We need core sheets for an eight-pole magnet rotor, 60 mm long in all.
- Shaft: knurled seat of 30.05 with one keyway 5 wide, its floor 13.6 from the axis.
- Magnets: bought arcs, inside radius 35.05, spanning 40 degrees, bonded on in two rows of 30 mm. They must find their own places.
- The two rows must stand 7.5 degrees apart to cancel cogging.
- A glass band goes over the magnets, 77.6 outside.
- 22 N m peak between core and shaft, both ways; 2800 rpm.
- 1.44 million sheets a year, with as little tooling as possible.

The offset between the rows is the interesting part. Two patterns of sheet would need two dies, so one sheet does both jobs. Its tongue stands 3.75 degrees off the centre of a pole. Turned over, the same sheet puts the poles 3.75 degrees the other way, and the rows end up 7.5 apart.

It is stamped from 0.5 mm M400-50A, with bore and rim cut in one stroke so that they run true. The rim is 70, which leaves 0.05 for the magnets' bond. Eight ribs, 2.8 wide and 0.8 high, fill the 5 degree gaps between magnets with about 0.1 to spare on each side.

The 30 mm bore presses on the knurl. The tongue is 4.9 wide and clears the keyway's floor by 0.1. Even alone, the tongues could carry the peak: 22 N m at 14.3 mm is 1540 N, or about 30 MPa on their flanks.

The model, in CadQuery:

```python
"""Rotor lamination. Ribs locate the magnets. The tongue stands half the skew off a pole, so that the row which is turned over lies the whole skew from the other."""

import math
import cadquery as cq

SHEET_T = 0.5
POLES = 8
SKEW = 7.5
ROW_TURNS = (-SKEW / 2, SKEW / 2)
CORE_D = 70
CORE_BORE = 30
POLE_RIB_W, POLE_RIB_H = 2.8, 0.8  # between the magnets
CORE_KEYWAY_W, CORE_KEYWAY_R, TONGUE_PLAY = 5, 13.6, 0.1


def is_off_bore(edge):
    """Whether the edge stands clear of the bore's wall."""
    spot = edge.Center()
    return abs(math.hypot(spot.x, spot.y) - CORE_BORE / 2) > 0.01


ribs = (
    cq.Workplane("XY")
    .polarArray(CORE_D / 2, ROW_TURNS[0] + 180 / POLES, 360, POLES)
    .rect(2 * POLE_RIB_H, POLE_RIB_W)
    .extrude(SHEET_T)
)

tongue = (
    cq.Workplane("XY")
    .moveTo(0, -CORE_KEYWAY_R - TONGUE_PLAY - CORE_KEYWAY_W / 2)
    .rect(CORE_KEYWAY_W - TONGUE_PLAY, CORE_KEYWAY_W)
    .extrude(SHEET_T)
)

sheet = (
    cq.Workplane("XY")
    .circle(CORE_D / 2)
    .circle(CORE_BORE / 2)
    .extrude(SHEET_T)
    .union(ribs)
    .union(tongue)
    .edges("|Z")
    .filter(is_off_bore)
    .fillet(SHEET_T / 2)
)

result = sheet
```
